A miniature camera head tilts between two cheeks, and this piece carries the undriven one. It also closes the housing round the pan servo.

Take x backwards from the pan axis, y outwards from the split plane and z up from the servo's tabs. The servo's case fills x −16.6 to 6 and z −7 to 15.4, with a half-width of 6 to 6.2 mm. Its tabs, 2.5 mm thick and 12 mm wide, lie under z 0 from x −21.4 to 10.8.

The facing half meets this one at y 0. Its spigots, 3.4 mm across and 0.9 mm high, are at x −19.9 and 9.3, z 6.5, with 1.6 mm pilots 7.5 mm deep from their tips.

The tilting platform has a nylon ring on the axis x −27.8, z 26: bore 4.9 mm, from y 17.6 to 19.4. It swings through 150° and brings about 4 N when blocked. The tilt servo reaches y 13.1.

The head can be mounted any way up, indoors. Yearly need: 100,000.

With about 4 N on the ring and less than half a turn, a bearing would be wasted. A plain peg moulded in one with the cheek is enough, and PA6 runs on the nylon ring. The peg is 4.5 mm across, which leaves 0.4 mm of play. It is 2.6 mm long and ends 0.2 mm beyond the ring. Cheek and peg together would be 4.6 mm of solid plastic, so a core from inside leaves 2 mm at the tip.

The cheek's outer face is at y 17, 0.6 mm from the ring. Its inner face at y 15 clears the tilt servo by 1.9 mm.

Below, a half cradle rests on the servo's tabs, and two claws hook 1.8 mm under their edge so that the head can hang. Crush ribs take up a narrow case.

The joint's 2 x 8 tapping screws enter from this side. Their heads sink to a seat 3 mm from the split, and 3.7 mm sockets, 1.2 mm deep, take the spigots. Peg, window, recesses and pocket all draw along the tilt axis in a two-plate mould.

CAD program (CadQuery, mm):

```python
"""Idler frame."""

import cadquery as cq
from math import acos, atan2, cos, degrees, hypot, radians, sin, tan

DRAFT = 1
SLOPE = tan(radians(DRAFT))
EDGE_R, ROOT_R, CREASE_R = 0.4, 0.4, 1
LEAD_IN = 0.3
EJECTOR_D, SMALL_EJECTOR_D, EJECTOR_DEPTH = 2.8, 2, 0.1
BRACKET_CLEAR = 2.3
BRACKET_RECESS = 4.1
CASE_L = 22.6
CASE_W = 12
CASE_END = 6  # output axis to the nearer end
CASE_MID = CASE_END - CASE_L / 2
CASE_SCREW_PITCH = (20, 9.4)
TAB_T = 2.5
CRADLE_L, CRADLE_HALF_W, CRADLE_H, CRADLE_R = 36, 9.6, 9.8, 1.6
CRADLE_FRONT, CRADLE_REAR = CASE_MID - CRADLE_L / 2, CASE_MID + CRADLE_L / 2
FRAME_T, CHEEK_Y, DECK_Y = 2, 17, 11.6
CHEEK_IN = CHEEK_Y - FRAME_T
LEDGE_Y, LEDGE_Z = DECK_Y + FRAME_T / 2, CRADLE_H - FRAME_T
TILT_X, TILT_Z = -27.8, 26
TIP_R, THROAT_R = 5.1, 1.2
KNEE, KNEE_R = (-13, 29.3), 3
WINDOW_FRONT, WINDOW_BOTTOM, WINDOW_TOP, WINDOW_TIP, WINDOW_R = -17.9, 13, 22.4, -1, 0.9
BEVEL_L, BEVEL_H = 2.5, 1.5
GUSSET_PITCH, GUSSET_T, GUSSET_H = 14.8, 1.3, 2.6
LIP_T, TAB_SLOT_L, TAB_SLOT_H, CRADLE_WALL = 0.9, 32.8, 2.9, 1.7
POCKET_L, POCKET_Y = CASE_L + 0.3, CASE_W / 2 + 0.2  # for an SG90 case, which is 12 to 12.4 wide
CRUSH_RIB_W, CRUSH = 0.8, 0.03  # ribs on the pocket's sides press on the case's corner posts; a wider case flattens them
CLAW_W, CLAW_T, CLAW_REACH, CLAW_BEVEL, TAB_PLAY = 3, 1.2, 2, 1, 0.05  # the claws keep the head on the pan servo, whichever way up it is mounted
CLAW_H, CLAW_Y = TAB_T + TAB_PLAY + CLAW_T, POCKET_Y + CLAW_T
FRAME_SCREW_PITCH, FRAME_SCREW_Z = 29.2, 6.5
FRAME_SCREW_SEAT = 3
SPIGOT_D, SPIGOT_H, SPIGOT_PLAY = 3.4, 0.9, 0.3  # the play is across and at the tip, so that the halves seat on their seam
FRAME_SCREWS = [(CASE_MID + side * FRAME_SCREW_PITCH / 2, FRAME_SCREW_Z) for side in (-1, 1)]
CHEEK_EJECTORS = [(-20.4, 17.5), (-13, 25.6), (0.3, 15.5)]
POCKET_EJECTOR_PITCH = 15
PEG_D, PEG_L = 4.5, 2.6
PEG_CORE_D, PEG_CORE_DEPTH = 2.2, 2.6


def polar(radius, angle):
    return radius * cos(radians(angle)), radius * sin(radians(angle))


def across(y):
    """The plane of a side view at y; its normal points to -y."""
    return cq.Workplane("XZ", origin=(0, y, 0))


def round_corners(sketch, radius, *points):
    for point in points:
        corner = cq.selectors.NearestToPointSelector((*point, 0))
        sketch = sketch.reset().vertices(corner).fillet(radius).reset()
    return sketch


def touch_angle(centre, radius, point, side):
    """Where a line from the point touches the circle, as an angle about its centre."""
    dx, dy = point[0] - centre[0], point[1] - centre[1]
    return degrees(atan2(dy, dx)) + side * degrees(acos(radius / hypot(dx, dy)))


def on_circle(centre, radius, angle):
    return tuple(c + p for c, p in zip(centre, polar(radius, angle)))


def frame_outline():
    tip = (TILT_X, TILT_Z)
    throat = (CRADLE_FRONT, TILT_Z - TIP_R)
    sketch = (
        cq.Sketch()
        .arc(on_circle(tip, TIP_R, touch_angle(tip, TIP_R, KNEE, 1)), on_circle(tip, TIP_R, 180), on_circle(tip, TIP_R, 270))
        .segment(throat)
        .segment((CRADLE_FRONT, 0))
        .segment((CRADLE_REAR, 0))
        .segment((CRADLE_REAR, CRADLE_H))
        .segment(KNEE)
        .close()
        .assemble()
    )
    sketch = round_corners(sketch, CRADLE_R, (CRADLE_FRONT, 0), (CRADLE_REAR, 0))
    sketch = round_corners(sketch, THROAT_R, throat)
    return round_corners(sketch, KNEE_R, KNEE)


def frame_inside(reach):
    """The room beside a frame's inner faces, from the front: seam, deck, wing and cheek."""
    creases = [(-DECK_Y, CRADLE_H), (-CHEEK_IN, CRADLE_H + CHEEK_IN - DECK_Y)]
    sketch = cq.Sketch().polygon(
        [(0, -reach), (reach, -reach), (reach, reach), (-CHEEK_IN, reach), *creases[::-1], (0, CRADLE_H - DECK_Y * SLOPE), (0, -reach)]
    )
    return round_corners(sketch, CREASE_R, *creases)


def frame_hollow():
    """What is taken from a half cradle on the servo's side."""
    growth = 2 * POCKET_Y * SLOPE
    hollow = (
        across(0)
        .center(CASE_MID, (CRADLE_H - CLAW_H) / 2)
        .rect(POCKET_L + growth, CLAW_H + CRADLE_H + 2 + growth)
        .extrude(POCKET_Y, taper=DRAFT)
        .faces("<Y")
        .edges("|Z")
        .fillet(ROOT_R)
    )
    # Crush ribs, which the coring leaves standing on the lip and on the ledge
    for x in (CASE_MID - CASE_SCREW_PITCH[0] / 2, CASE_MID + CASE_SCREW_PITCH[0] / 2):
        hollow = hollow.cut(
            cq.Workplane("XY")
            .polyline([(x - CRUSH_RIB_W / 2, -POCKET_Y), (x + CRUSH_RIB_W / 2, -POCKET_Y), (x, CRUSH - CASE_W / 2)])
            .close()
            .extrude(CRADLE_H + 2, both=True)
        )
    pocket = (
        cq.Sketch()
        .push([(CASE_MID, LIP_T + TAB_SLOT_H / 2)])
        .rect(TAB_SLOT_L, TAB_SLOT_H)
        .reset()
        .push([(CASE_MID, (LIP_T + LEDGE_Z) / 2)])
        .rect(CASE_L - 2 * ROOT_R, LEDGE_Z - LIP_T)
        .reset()
        .clean()
        .vertices()
        .fillet(ROOT_R)
        .reset()
    )
    hollow = hollow.union(across(0).placeSketch(pocket).extrude(CRADLE_HALF_W - CRADLE_WALL, taper=DRAFT))
    # Four ejectors push the cradle off its core, the outer two right under the frame screws' pins
    floor = CRADLE_WALL - CRADLE_HALF_W
    hollow = hollow.union(
        across(floor)
        .pushPoints([(x, LIP_T + TAB_SLOT_H / 2) for x, _ in FRAME_SCREWS])
        .circle(SMALL_EJECTOR_D / 2)
        .extrude(EJECTOR_DEPTH)
    )
    hollow = hollow.union(
        across(floor)
        .pushPoints([(CASE_MID + side * POCKET_EJECTOR_PITCH / 2, (LIP_T + LEDGE_Z) / 2) for side in (-1, 1)])
        .circle(EJECTOR_D / 2)
        .extrude(EJECTOR_DEPTH)
    )
    # Bevel under the pan lead
    fall = BEVEL_H / BEVEL_L
    bevel = (
        across(0)
        .polyline([(CRADLE_REAR - BEVEL_L - 1, CRADLE_H + fall), (CRADLE_REAR + 1, CRADLE_H - BEVEL_H - fall), (CRADLE_REAR + 1, CRADLE_H + fall)])
        .close()
        .extrude(DECK_Y, taper=DRAFT)
    )
    return hollow.union(bevel)


def frame_claws():
    """Under each end of the half cradle: a flat seat on the servo's tab, a wall past its edge, and a lip beneath it."""
    tip, lip = CLAW_REACH - POCKET_Y, -TAB_T - TAB_PLAY
    claws = (
        across(0)
        .center(CASE_MID, (LIP_T / 2 - CLAW_H) / 2)
        .rect(POCKET_L + 2 * CLAW_W, CLAW_H + LIP_T / 2)
        .extrude(CLAW_Y, taper=DRAFT)
        .faces("<Y")
        .edges("<Z")
        .chamfer(CLAW_BEVEL)
    )
    mouth = (
        cq.Workplane("YZ")
        .polyline(
            [
                (0, 0),
                (-POCKET_Y, 0),
                (-POCKET_Y, lip),
                (tip - LEAD_IN, lip - (CLAW_REACH - LEAD_IN) * SLOPE),
                (tip, lip - CLAW_REACH * SLOPE - LEAD_IN),
                (tip, -CLAW_H - 1),
                (0, -CLAW_H - 1),
            ]
        )
        .close()
        .extrude(CRADLE_L, both=True)
    )
    gap = across(ROOT_R - POCKET_Y).center(CASE_MID, 0).rect(POCKET_L, CRADLE_H).extrude(CLAW_Y, taper=-DRAFT)
    return claws.cut(mouth).cut(gap)


def frame_half():
    """Half cradle, wing and cheek on the -y side, as both frames have them."""
    low, high = -1, TILT_Z + TIP_R + 1
    rise = (KNEE[1] - CRADLE_H) / (CRADLE_REAR - KNEE[0])
    wing = [(-CHEEK_Y, LEDGE_Z + CHEEK_Y - LEDGE_Y), (-LEDGE_Y, LEDGE_Z), (-CRADLE_HALF_W, LEDGE_Z - (LEDGE_Y - CRADLE_HALF_W) * SLOPE)]
    section = (
        cq.Workplane("YZ")
        .polyline([(0, low), (0, high), (-CHEEK_Y, high), *wing, (-CRADLE_HALF_W, low)])
        .close()
        .extrude(CRADLE_L, both=True)
        .cut(cq.Workplane("YZ").placeSketch(frame_inside(high + 1)).extrude(CRADLE_L, both=True))
    )
    half = across(0).placeSketch(frame_outline()).extrude(CHEEK_Y + 1, taper=DRAFT).intersect(section)
    window = (
        cq.Sketch()
        .polygon(
            [
                (WINDOW_FRONT, WINDOW_BOTTOM),
                (WINDOW_TIP, WINDOW_BOTTOM),
                (WINDOW_TIP - (WINDOW_TOP - WINDOW_BOTTOM) / rise, WINDOW_TOP),
                (WINDOW_FRONT, WINDOW_TOP),
                (WINDOW_FRONT, WINDOW_BOTTOM),
            ]
        )
        .vertices()
        .fillet(WINDOW_R)
        .reset()
    )
    half = half.cut(across(-CHEEK_Y).placeSketch(window).extrude(-2 * FRAME_T, taper=DRAFT))
    # Outer edges are rounded; the inner ones lie on the parting line
    cheek = half.faces("<Y").edges("not <Z")
    side = half.faces("|Y").faces("<Z").edges("not >Z")
    half = half.newObject(cheek.vals() + side.vals()).fillet(EDGE_R)
    half = half.union(frame_claws()).cut(frame_hollow())
    for x in (CASE_MID - GUSSET_PITCH / 2, CASE_MID + GUSSET_PITCH / 2):
        half = half.union(
            cq.Workplane("YZ", origin=(x, 0, 0))
            .polyline([(-CRADLE_HALF_W, LEDGE_Z - GUSSET_H), (-CRADLE_HALF_W, LEDGE_Z), (-LEDGE_Y, LEDGE_Z)])
            .close()
            .extrude(GUSSET_T / 2, both=True)
        )
    return half.cut(across(-CHEEK_IN).pushPoints(CHEEK_EJECTORS).circle(EJECTOR_D / 2).extrude(EJECTOR_DEPTH))


frame = frame_half()
# Peg for the platform's ring, cored from the inside
frame = frame.union(
    across(-CHEEK_Y).center(TILT_X, TILT_Z).circle(PEG_D / 2).extrude(PEG_L).faces("<Y").edges().chamfer(LEAD_IN)
)
frame = frame.cut(across(-CHEEK_IN).center(TILT_X, TILT_Z).circle(PEG_CORE_D / 2).extrude(PEG_CORE_DEPTH, taper=DRAFT))
# Frame screws: recess for the head, hole, and seat for the drive frame's spigot
frame = (
    frame.cut(across(-FRAME_SCREW_SEAT).pushPoints(FRAME_SCREWS).circle(BRACKET_RECESS / 2).extrude(CHEEK_Y, taper=-DRAFT / 2))
    .cut(across(0).pushPoints(FRAME_SCREWS).circle(BRACKET_CLEAR / 2).extrude(FRAME_SCREW_SEAT))
    .cut(across(0).pushPoints(FRAME_SCREWS).circle((SPIGOT_D + SPIGOT_PLAY) / 2).extrude(SPIGOT_H + SPIGOT_PLAY))
)

result = frame
```
